A cable conduit leaves the shoulder of a robot through a flanged gland that stands just off the edge of the casting. Something must carry this gland. Take the gland's axis as the datum: its tail is Ø37.8, its flange 44 × 66 mm, and its two M5 screws are 27 mm either side of the axis, on a line at 60° to the direction of the casting. The casting offers a flat seat, 76 mm high and ending 62 mm from the axis, with two M6 threads 50 mm away and 15 mm above and below. The swinging conduit may pull with 100 N, at most 90 mm from the M6 screws. The place is wet at times; 300 a year.

The gland's flange and the casting's seat can bear on opposite faces of one sheet, so a flat plate does the job and needs no bend. I cut it by laser from 5 mm S235, then tap, tumble and zinc plate it.

The pull gives at most 100 N × 90 mm = 9 N m at the M6 screws. There the plate is 57 mm wide less two 6.6 mm holes, which leaves about 44 mm and a stress near 50 MPa. The 5 mm also gives the gland's M5 screws six turns of thread, so no nuts are needed behind.

Round the Ø38 hole the plate is 86 mm wide, which backs the whole gland flange at its odd angle. Toward the casting it tapers to 48 mm at its end, so that it fits within the 76 mm seat. The free corners are well rounded.

CAD program (CadQuery, mm):

```python
"""Harness bracket."""

import cadquery as cq

CLEARANCE = {3: 3.4, 4: 4.5, 5: 5.5, 6: 6.6, 8: 9, 10: 11}


def mirrored(spots):
    """The spots and their images across the u axis."""
    return [*spots, *((u, -v) for u, v in spots if v)]


GLAND_SCREWS = mirrored([(0, 27)])
GLAND_HOLE = 38
TURRET_PORT_TURN = 150
BRACKET_SHEET = 5
BRACKET_OUTLINE = [(-41, 43, 30), (20, 43, 20), (59, 24, 5)]  # u, v, radius
BRACKET_SCREWS = mirrored([(50, 15)])


def symmetric(corners):
    """A closed outline from its half above the u axis."""
    return [*corners, *((u, -v, r) for u, v, r in reversed(corners))]


sheet = (
    cq.Workplane("XY")
    .polyline([(u, v) for u, v, r in symmetric(BRACKET_OUTLINE)])
    .close()
    .extrude(BRACKET_SHEET)
)

# each radius rounds a corner and its mirror image
for u, v, r in BRACKET_OUTLINE:
    pair = cq.selectors.BoxSelector((u - 1, -v - 1, 0), (u + 1, v + 1, BRACKET_SHEET))
    sheet = sheet.edges("|Z").edges(pair).fillet(r)

result = (
    sheet
    .pushPoints(BRACKET_SCREWS)
    .circle(CLEARANCE[6] / 2)
    .cutThruAll()
    .pushPoints([(0, 0)])
    .circle(GLAND_HOLE / 2)
    .cutThruAll()
    .transformed(rotate=(0, 0, -TURRET_PORT_TURN))
    .pushPoints(GLAND_SCREWS)
    .circle(5 / 2)
    .cutThruAll()
)
```
